- Washes three pipetting probes on their outside, and takes what they flush out.
- Datum: the middle probe's axis at the top of the mounting table; x to the right, y to the rear.
- Probes stand at y −14, 0 and 14. At their lowest, the slim part that must be washed ends 26 mm above the table, where it is 2.6 mm thick; it widens to 3.2 mm within 4 mm.
- Below, three steel tubes, 6 outside and 5 inside, carry buffer up through the table and are pressed into this part.
- Table screws: M4 from below at x −13, y ±18.
- Overflow leaves to the rear through an M5 hose barb with 10 mm of thread, drawn by a pump.
- Saline buffer and cleaner, all day.
- 150 a year.

Buffer has to rise past the probes and go somewhere without wetting the table. I put the three wells and a common sump in one block of acetal, which stands buffer and cleaner and mills easily in three set-ups.

The wells end on a shelf 30 mm above the table. That is 4 mm over the point that must be washed, and a 5 mm bore still clears the probe there. A rim 4 mm higher keeps the overflow in.

From the shelf the liquid drops into a well 16 × 39 mm and 22 mm deep. It holds about 13 mL, a reserve while the pump catches up, and is long enough for all three probes to flush into. The outlet lies just over its floor. The wall is 11 mm thick there, for the barb's long thread.

The tube sockets are reamed to 5.9 mm and are 16 mm deep, so the tubes seal by their press fit. Above them the bore is 5 mm, the same as in the tubes, so that only a groove 0.3 mm high is left at the joint to catch residue.

The model, in build123d:

```python
"""Wash block. The origin is the middle of its underside, on the table's top and 5 mm to the right of the middle probe's axis."""

import math
from build123d import *

UP = (0, 0, 1)
DOWN = (0, 0, -1)
RIGHT = (1, 0, 0)
REAR = (0, 1, 0)
PITCH = {2: 0.4, 2.5: 0.45, 3: 0.5, 4: 0.7, 5: 0.8, 6: 1, 8: 1.25, 10: 1.5}  # ISO 261 coarse threads
DRILL_POINT = 0.3  # height of a 118 degree point, in diameters
LEAD_IN = 0.3


def facing(point, way):
    """The place at point whose z axis looks along way."""
    return Location(Plane(point, z_dir=way))


def lathe(profile):
    """A solid of revolution about z through the points (r, z)."""
    return Solid.revolve(Face(Wire.make_polygon([(r, 0, z) for r, z in profile])), 360, Axis.Z)


def bore(points, way, d, depth, pitch=0, blind=False, sink=0, reamed=False):
    """Holes at points on a face that looks along way; with a pitch they are tapped. A blind thread has its tap drill's hole and point under it."""
    profile = [(0, 0), *([(sink / 2, 0), (d / 2, (d - sink) / 2)] if sink else [(d / 2, 0)]), (d / 2, -depth)]
    if blind and pitch:
        d, depth = d - pitch, depth + 3 * pitch
        profile += [(d / 2, profile[-1][1]), (d / 2, -depth)]
    tool = lathe([*profile, (0, -depth - blind * DRILL_POINT * d)])
    add([tool.moved(facing(p, way)) for p in points], mode=Mode.SUBTRACT)


def drill(d, points, way, depth, blind=False):
    bore(points, way, d, depth, blind=blind)


def tap(m, points, way, depth, blind=False, pitch=None):
    bore(points, way, m, depth, pitch or PITCH[m], blind)


def ream(d, points, way, depth, blind=False):
    """Reamed holes, each with its lead-in."""
    bore(points, way, d, depth, blind=blind, sink=round(d + 2 * LEAD_IN, 1), reamed=True)


def on_z(z, points):
    return [(x, y, z) for x, y in points]


def on_y(y, points):
    return [(x, y, z) for x, z in points]


def grid(us, vs):
    return [(u, v) for u in us for v in vs]


def both(a, about=0):
    return (about - a, about + a)


def row(first, pitch, count):
    return [first + k * pitch for k in range(count)]


def outline(*corners):
    """A flat face through the corners (u, v) or (u, v, radius)."""
    face = Face(Wire.make_polygon([(*c[:2], 0) for c in corners]))
    face = face if face.normal_at().Z > 0 else -face
    for c in corners:
        if len(c) > 2 and c[2]:
            face = face.fillet_2d(c[2], [min(face.vertices(), key=lambda v: math.dist((v.X, v.Y), c[:2]))])
    return face if face.normal_at().Z > 0 else -face


def oblong(u0, u1, v0, v1, r=0):
    return outline((u0, v0, r), (u1, v0, r), (u1, v1, r), (u0, v1, r))


def prism(faces, axis, start, end, mode=Mode.ADD):
    """Extrudes flat faces along an axis: they lie in x, y for "Z", in x, z for "Y" and in y, z for "X"."""
    plane, way = {"X": (Plane.YZ, RIGHT), "Y": (Plane.XZ, REAR), "Z": (Plane.XY, UP)}[axis]
    faces = faces if isinstance(faces, list) else [faces]
    add([Solid.extrude(Pos(Vector(way) * start) * (plane * f), Vector(way) * (end - start)) for f in faces], mode=mode)


def pocket(faces, axis, start, end):
    prism(faces, axis, start, end, Mode.SUBTRACT)


def block(x0, x1, y0, y1, z0, z1, r=0, mode=Mode.ADD):
    prism(oblong(x0, x1, y0, y1, r), "Z", z0, z1, mode)


PROBE_PITCH = 14
PROBES = row(-PROBE_PITCH, PROBE_PITCH, 3)
WASH_BLOCK = (50, 56, 34)
WASH_BLOCK_SCREWS = grid([-18], both(18))
WASH_OUTLET = (12, 11)
LONG_BARB = 10
WELL_X = -5
WELL_TUBE = (6, 0.5, 94)
WELL_SOCKETS = (16, 10)
WELL_SOCKET = WELL_TUBE[0] - 0.1

width, length, high = WASH_BLOCK
with BuildPart() as wash:
    block(*both(width / 2), *both(length / 2), 0, high, 4)
    pocket(oblong(-12, 20, *both(22), 5.5), "Z", high - 4, high)
    pocket(oblong(4, 20, -22, length / 2 - LONG_BARB - 1, 5.5), "Z", 8, high)
    drill(WELL_TUBE[0] - 2 * WELL_TUBE[1], on_z(high - 4, grid([WELL_X], PROBES)), UP, high - 4)
    ream(WELL_SOCKET, on_z(0, grid([WELL_X], PROBES)), DOWN, WELL_SOCKETS[0], blind=True)
    tap(5, on_y(length / 2, [WASH_OUTLET]), REAR, LONG_BARB + 2)
    tap(4, on_z(0, WASH_BLOCK_SCREWS), DOWN, 12, blind=True)

result = wash.part
```
